Design the rod that joins a pipette's push button to its piston holder and also turns the volume screw. Heights are from its foot, at rest at 20 µL.
- The foot presses on a flat acetal holder.
- The screw has a hexagonal socket, 5.1 mm across flats, from 1.75 to 11.75 mm. The rod slides through it by up to 20 mm.
- A stop plug with a Ø4.5 mm bore, 44 to 52 mm, ends the upward travel.
- The button's hub stands at 88.75 mm. It has a 3.44 mm square hole 4 mm deep, then four snap fingers closing to Ø2.66 mm just below 98.75 mm. It must pull off by hand.
- With the hub off, a tube key slides down to the plug.
- The button's ceiling is at 100.1 mm.
- Loads: 40 N from the thumb, up to 12 mm off centre, and 72 N mm of torque.
- Indoor use, wiped with ethanol; 10,000 a year.

The rod must turn the screw yet slide through it, so its lower 44 mm is a 5 mm hexagon. It is turned from hexagon bar in free-machining stainless steel, which leaves those flats as drawn and stands ethanol.

Above, the stem is Ø4.45 mm, 0.05 mm under the plug's bore. The step between hexagon and stem is the upper stop. Nothing higher is wider than the stem, so the plug and its key pass over it.

The foot is coned to a Ø2 mm flat, which keeps the push near the axis. At 40 N it bears on the holder with 40/3.14 = 13 MPa.

A 3.4 mm square takes the button's torque. A press on the button's rim bends it with 40 × 12 = 480 N mm, roughly 100 MPa when the bending runs across its corners.

The peg above is Ø3.3 mm with a Ø2.6 mm neck for the fingers. The neck's upper side slopes, so a firm pull spreads the fingers and frees the hub.

The model, in build123d:

```python
"""Plunger rod."""

from build123d import *

LEAD = 0.75
TURNS_FULL = 20
OVERRUN = 0.75
OFFSET = 0.25
STROKE = LEAD * TURNS_FULL + OFFSET
CEILING = 88
BUSH_L = 6
FIRST_STOP = 11.5
BUSH_END = CEILING - BUSH_L
SCREW_Z = 30.5
SCREW_L = BUSH_END - OVERRUN - SCREW_Z
HEX = 5
PLUG_L = 8
PLUG_Z = SCREW_Z + SCREW_L - 0.5 - PLUG_L
HOLDER_T = 2
ROD_Z = FIRST_STOP + STROKE + HOLDER_T
ROD_D = 4.45
ROD_EDGE = 0.3
SQUARE, SQUARE_L, PEG_D, PEG_L, CATCH_D, CATCH_Z, CATCH_L, CATCH_BACK = 3.4, 4, 3.3, 11, 2.6, 10, 1.2, 0.25  # heights from the hub's foot
HUB_Z = 117.5


def turned(*points, rounds=()):
    """A solid of revolution about z from (radius, height) corners; rounds are (corner's number, radius)."""
    with BuildPart() as solid:
        with BuildSketch(Plane.XZ) as section:
            with BuildLine():
                Polyline(*points, close=True)
            make_face()
            for corner, radius in rounds:
                fillet(section.vertices().sort_by_distance((*points[corner], 0))[0], radius)
        revolve(axis=Axis.Z)
    return solid.part


# A hexagon turns the screw. At the top, a square takes the button's torque and a necked peg its snap
hexagon, hub, peg, neck = PLUG_Z - ROD_Z, HUB_Z - ROD_Z, PEG_D / 2, CATCH_D / 2
top = [(ROD_D / 2, SQUARE_L), (peg, SQUARE_L + ROD_D / 2 - peg), (peg, CATCH_Z - CATCH_L), (neck, CATCH_Z - CATCH_L), (neck, CATCH_Z),
       (peg, CATCH_Z + CATCH_BACK), (peg, PEG_L - ROD_EDGE), (peg - ROD_EDGE, PEG_L), (0, PEG_L)]
with BuildPart() as rod:
    with BuildSketch():
        RegularPolygon(HEX / 2, 6, major_radius=False)
    extrude(amount=hexagon)
    add(turned((0, 0), (1, 0), (3, 1), (3, hexagon), (0, hexagon)), mode=Mode.INTERSECT)
    add(turned((0, hexagon), (ROD_D / 2, hexagon), *[(r, hub + z) for r, z in top]))
    with BuildSketch(Plane.XY.offset(hub)):
        Circle(ROD_D)
        Rectangle(SQUARE, SQUARE, mode=Mode.SUBTRACT)
    extrude(amount=PEG_L, mode=Mode.SUBTRACT)

result = rod.part
```
